A pallet shuttle's lifting bar slides up and down by 35 mm on steel pins, and each pin needs a guide on the end bulkhead. From the bulkhead's outer face and the shuttle's centreline, the pin's axis is at x = 16, y = 244 mm. It is 15.96 mm thick, and its 22 mm head, below the guide, must stop the bar from being lifted out. A loaded bar sags and swings the pin 0.6 mm outward in x. Braking can push one pin with 1.2 kN. The bulkhead offers two M8 threads at y = 210 and 226, height 110.7 above the rail. A gearbox ends at y = 198, and the bar's tube begins at y = 259. At two of the four guides, a screw head on the raised lifting frame stands 40 mm from the bulkhead's face, at y = 224 and height 117.5. The shop needs 800 a year, for dry but dusty halls.

The guide must slide without care in dust, and give way to the pin's swing. Phosphor bronze runs on steel with little grease. The mean pressure is 1,200/(16 x 25.4) = 3 MPa, so a height of 25.4 is ample.

The hole is a slot, 16.2 wide and 17.7 long. It holds the pin closely across the shuttle. Lengthwise it gives 1.5 more, all on the outer side, where the sagging bar pushes the pin. The 22 head can't pass it.

The block is 58 wide, from y = 200 to 258, which fits between gearbox and tube. A depth of 31.75 leaves 6 of metal outside the slot. Both screws sit side by side next to the slot, as there is no room beyond it. Ordinary M8 heads, 8 high, would reach 39.75 from the bulkhead and pass the lifting frame's screw by only 0.25, so these screws need low heads (DIN 7984), 5 high, which leave 3.25. The block is sawn from bar, the slot is milled, and its rims are chamfered so that they don't scrape the pin.

The model, in build123d:

```python
"""Guide block. x counts from the bulkhead, y from the product's middle, z from the block's middle."""

from build123d import *

CLEAR = {3: 3.4, 4: 4.5, 5: 5.5, 6: 6.6, 8: 9, 10: 11}  # ISO 273 clearance holes
LEAD_IN = 0.5  # chamfer on the slot's rims
PIN_AT = (443, 244)
BLOCK = (31.75, 58, 25.4)
BLOCK_Y = 200
BLOCK_SCREWS = (210, 226)
PIN_SLOT, PIN_SWING = 16.2, 1.5  # a loaded bar swings its pins 0.6 outward
END_X = 427


def slab(x0, x1, y0, y1, radius=0, mode=Mode.ADD):
    """A rectangle between its edges, in the open sketch."""
    with Locations(((x0 + x1) / 2, (y0 + y1) / 2)):
        if radius:
            RectangleRounded(abs(x1 - x0), abs(y1 - y0), radius, mode=mode)
        else:
            Rectangle(abs(x1 - x0), abs(y1 - y0), mode=mode)


def pin_slot():
    with BuildSketch() as slot:
        with Locations((PIN_AT[0] - END_X + PIN_SWING / 2, PIN_AT[1])):
            SlotCenterToCenter(PIN_SWING, PIN_SLOT)
    return slot.sketch


with BuildPart() as block:
    with BuildSketch():
        slab(0, BLOCK[0], BLOCK_Y, BLOCK_Y + BLOCK[1])
        add(pin_slot(), mode=Mode.SUBTRACT)
    extrude(amount=BLOCK[2] / 2, both=True)
    chamfer([edge for face in block.faces().filter_by(Plane.XY) for edge in face.inner_wires()[0].edges()], LEAD_IN)
    with Locations(*[Plane((0, y, 0), z_dir=(1, 0, 0)) for y in BLOCK_SCREWS]):
        Hole(CLEAR[8] / 2)

result = block.part
```
